The table carries the payload and floats on a 6061 guide. x and y are from its middle, z from the granite.

- Guide: top lands at z 44, y ±18.5 to ±40.5; film 10 µm.
- Payload: M4 at x 0, ±50, y 0, ±25 on z 60; 100 N down, 40 N sideways 50 mm higher.
- Two strips, 114 × 12 × 2, along x at y ±34.5, just under the payload face: M2 screws at x 0, ±50.
- Two flank blocks, 115 long, tops at z 45: M3 threads at x ±15.5, ±46.5, y ±45, ±53; air at x −22, y ±47. Air pushes each outward with 212 N; they must stop at y ±56.
- Coil bracket, top z 45, back y −17.5: M2.5 threads at x −28, −8, 12, 32, y −15; leads rise at x −35.5, y −13.7.
- Magnet track: up to z 44, y −9.5 to 17.5.
- Side y −57.5: M5 air barb at x −22, cable box on M3 at x −42, −11, all z 49. The box takes in the motor leads at x −35.5, z 53.5.

Air is 5.2 bar; bought orifices are Ø3 × 2.5. 300 yearly.

The same alloy as the guide keeps the film constant with temperature, so this is 6061-T6: milled, drilled, ground, hard anodised, then lapped with the orifices in place. It is 115 mm square and 16 mm thick.

Four orifices feed each top land along its middle, y ±29.5. Their seats are 2.4 mm deep, so the bodies stand 0.1 mm proud and are lapped flush.

A cross gallery from the barb feeds two long galleries, all 2.5 mm bores at z 49. They are straight and miss every screw, and M3 plugs close the long ones.

Grooves 1 mm deep end in shoulders at y ±56 that take the blocks' outward push. A middle relief clears the track by 1 mm, and its wall locates the coil bracket. Block and bracket screws sink 7 mm below the payload face. A well and a cross hole lead the motor wires out to the side. Two shallow slots take strips.

The part in CadQuery (millimetres):

```python
"""Table."""

import cadquery as cq

HEIGHT = 60
FILM = 0.01  # air gap on each bearing face
PITCH = {2: 0.4, 2.5: 0.45, 3: 0.5, 4: 0.7, 5: 0.8}
CLEAR = {2: 2.4, 2.5: 2.9, 3: 3.4, 4: 4.5, 5: 5.5}
COUNTERBORE = {2.5: 5.5, 3: 6.5, 5: 10}
THREAD_DEPTH = {2: 6, 2.5: 6, 3: 8, 4: 8, 5: 6}
RUN_OUT = 2  # pitches drilled beyond a blind thread


def row(count, pitch, middle=0):
    return [middle + pitch * (i - (count - 1) / 2) for i in range(count)]


def grid(us, vs):
    return [(u, v) for u in us for v in vs]


OPEN = 8  # how far the outline of an open cut runs past its piece
EDGE = 0.5  # chamfer on edges that show
SEAM = 0.3  # play of the strips across their slots
GUIDE_W, GUIDE_TOP = 81, 44
RELIEF_W = 37
AIR_D = 2.5
TABLE = 115
HALF = TABLE / 2
TABLE_Z = GUIDE_TOP + FILM
PAYLOAD_HOLES = grid(row(3, 50), row(3, 25))  # M4 x 0.7-6H
BLOCK_SCREW_XS = row(4, 31)
BLOCK_SCREW_YS = (45, 53)
TABLE_SEAT = HEIGHT - 7
BLOCK_SCREWS = [(x, side * y) for side in (1, -1) for y in BLOCK_SCREW_YS for x in BLOCK_SCREW_XS]
STRIP_W, STRIP_T, STRIP_YS, STRIP_SCREW_XS = 12, 2, row(2, 69), row(3, 50)
STRIP_SCREWS = grid(STRIP_SCREW_XS, STRIP_YS)
STRIP_Z = HEIGHT - STRIP_T - 0.2  # the strips lie under the payload face
BLOCK_TOP = GUIDE_TOP + 1
SHOULDER_Y = 56
GALLERY_Y, GALLERY_Z, GALLERY_L, PLUG_DEPTH = 29.5, 49, 104, 5  # the plugs go in with thread sealant
TOP_ORIFICES, FLANK_ORIFICE_XS = grid(row(4, 28), row(2, 2 * GALLERY_Y)), row(5, 22)
ORIFICE_L = 2.5
ORIFICE_PROUD = 0.1
SEAT_D, SEAT_DEPTH = 3.1, ORIFICE_L - ORIFICE_PROUD  # as reamed: hard anodising closes the seats to 3.06, which leaves 0.06 for the glue
FEED_X, FEED_D, RISER_Y = FLANK_ORIFICE_XS[1], 2.8, 47
GALLERIES, RISERS = grid(row(2, 2 * GALLERY_Y), [GALLERY_Z]), grid([FEED_X], (RISER_Y, -RISER_Y))
CROSS_L = HALF + RISER_Y + 2
COIL_X = 2
BRACKET_YS = (-17.5, -10.5)
BRACKET_TOP = BLOCK_TOP
COIL_SCREWS = grid(row(4, 20, COIL_X), [-15])
LEAD_X, LEAD_Y, LEAD_Z, LEAD_D, LEAD_WELL = -35.5, -13.7, 53.5, 4.5, 7  # way of the motor leads
WELL_TOP = 56
BOX_SCREWS = grid((-42, -11), [GALLERY_Z])

# Sketch plane of each face, and the way into the piece along its normal
FACING = {"+Z": ("XY", -1), "-Z": ("XY", 1), "+X": ("YZ", -1), "-Y": ("XZ", -1)}


def channel(y0, y1, z0, z1):
    """A cutter that runs the whole length of the table along X."""
    y0, y1 = sorted((y0, y1))
    return (
        cq.Workplane("XY")
        .box(TABLE + 2 * OPEN, y1 - y0, z1 - z0, centered=(True, False, False))
        .translate((0, y0, z0))
    )


def drill(face, level, places, d, depth):
    """Cutters that go into a face from the given level."""
    plane, inward = FACING[face]
    origin = {"X": (level, 0, 0), "Y": (0, level, 0), "Z": (0, 0, level)}[face[-1]]
    return cq.Workplane(plane, origin=origin).pushPoints(places).circle(d / 2).extrude(inward * depth)


def tap(face, level, places, d):
    depth = THREAD_DEPTH[d]
    thread = drill(face, level, places, d, depth)
    return thread.union(drill(face, level, places, d - PITCH[d], depth + RUN_OUT * PITCH[d]))


def counterbore(face, level, places, d, sink, depth):
    head = drill(face, level, places, COUNTERBORE[d], sink)
    return head.union(drill(face, level, places, CLEAR[d], depth))


table = (
    cq.Workplane("XY", origin=(0, 0, TABLE_Z))
    .rect(TABLE, TABLE)
    .extrude(HEIGHT - TABLE_Z)
    .faces(">Z")
    .edges()
    .chamfer(EDGE)
    .cut(channel(BRACKET_YS[0], RELIEF_W / 2, TABLE_Z, BRACKET_TOP))
)
for side in (1, -1):
    table = table.cut(channel(side * (GUIDE_W / 2 + 1), side * SHOULDER_Y, TABLE_Z, BLOCK_TOP))
for y in STRIP_YS:
    table = table.cut(channel(y - (STRIP_W + SEAM) / 2, y + (STRIP_W + SEAM) / 2, STRIP_Z, HEIGHT))

table = (
    table.cut(tap("+Z", HEIGHT, PAYLOAD_HOLES, 4))
    .cut(tap("+Z", STRIP_Z, STRIP_SCREWS, 2))
    .cut(counterbore("+Z", HEIGHT, BLOCK_SCREWS, 3, HEIGHT - TABLE_SEAT, HEIGHT - GUIDE_TOP))
    .cut(counterbore("+Z", HEIGHT, COIL_SCREWS, 2.5, HEIGHT - TABLE_SEAT, HEIGHT - GUIDE_TOP))
    .cut(tap("-Y", -HALF, BOX_SCREWS, 3))
)

# Air: port, cross gallery, long galleries, and the ways down to orifices and blocks
port = [(FEED_X, GALLERY_Z)]
table = (
    table.cut(tap("-Y", -HALF, port, 5))
    .cut(drill("-Y", -HALF, port, AIR_D, CROSS_L))
    .cut(drill("+X", HALF, GALLERIES, AIR_D, GALLERY_L))
    .cut(drill("+X", HALF, GALLERIES, 3, PLUG_DEPTH))  # M3 threads, the gallery is their core hole
    .cut(drill("-Z", TABLE_Z, TOP_ORIFICES + RISERS, FEED_D, GALLERY_Z - TABLE_Z))
    .cut(drill("-Z", TABLE_Z, TOP_ORIFICES, SEAT_D, SEAT_DEPTH))
)

# Motor leads
table = (
    table.cut(drill("-Z", TABLE_Z, [(LEAD_X, LEAD_Y)], LEAD_WELL, WELL_TOP - TABLE_Z))
    .cut(drill("-Y", -HALF, [(LEAD_X, LEAD_Z)], LEAD_D, HALF + LEAD_Y))
)

result = table
```
